The nose of a three-point robot rests on this roller, which turns freely on a level 0.9 mm steel wire whose centre is 4.5 mm above a smooth indoor floor. Two leaning boards flank it and leave room for a sphere of 9.5 mm about the middle of the wire. It carries 0.2 N, rolls at up to 4 m/s, slides sideways whenever the robot turns, and takes a push of 0.6 N when the nose jams against an obstacle. Yearly need: 5,000.

A sphere rolls forward and slides sideways on the same smooth surface, so it needs no swivel. The wire's height sets the diameter at 9 mm, which leaves about a quarter of a millimetre to the board on each side.

I turn it from free-cutting brass C360. At 5,000 a year bar work needs no special tool, and a solid bead weighs only about 3 g. It is turned past its equator, parted off, and finished from the other side in cupped soft jaws. Tumbling and 5 µm of nickel give a smooth skin for skidding.

The bore is 1.1 mm on the 0.9 mm wire. That is loose for a bearing, but the load is only 0.2 N and the play tolerates dust and a slightly bent wire. It is drilled from both poles, and each mouth opens to 1.6 mm, so no sharp edge scrapes the wire.

CAD program (build123d, mm):

```python
"""Bead. The origin is its centre; the bore, which lies level on the wire, stands along z here."""

import math
from build123d import *

BEAD_D = 9
BEAD_BORE, BEAD_MOUTH = 1.1, 1.6
BEAD_END = math.sqrt(BEAD_D**2 - BEAD_MOUTH**2) / 2

sink = BEAD_END - (BEAD_MOUTH - BEAD_BORE) / 2
with BuildPart() as bead:
    with BuildSketch(Plane.XZ):
        with BuildLine():
            ThreePointArc((BEAD_MOUTH / 2, -BEAD_END), (BEAD_D / 2, 0), (BEAD_MOUTH / 2, BEAD_END))
            Polyline((BEAD_MOUTH / 2, BEAD_END), (BEAD_BORE / 2, sink), (BEAD_BORE / 2, -sink), (BEAD_MOUTH / 2, -BEAD_END))
        make_face()
    revolve(axis=Axis.Z)

result = bead.part
```
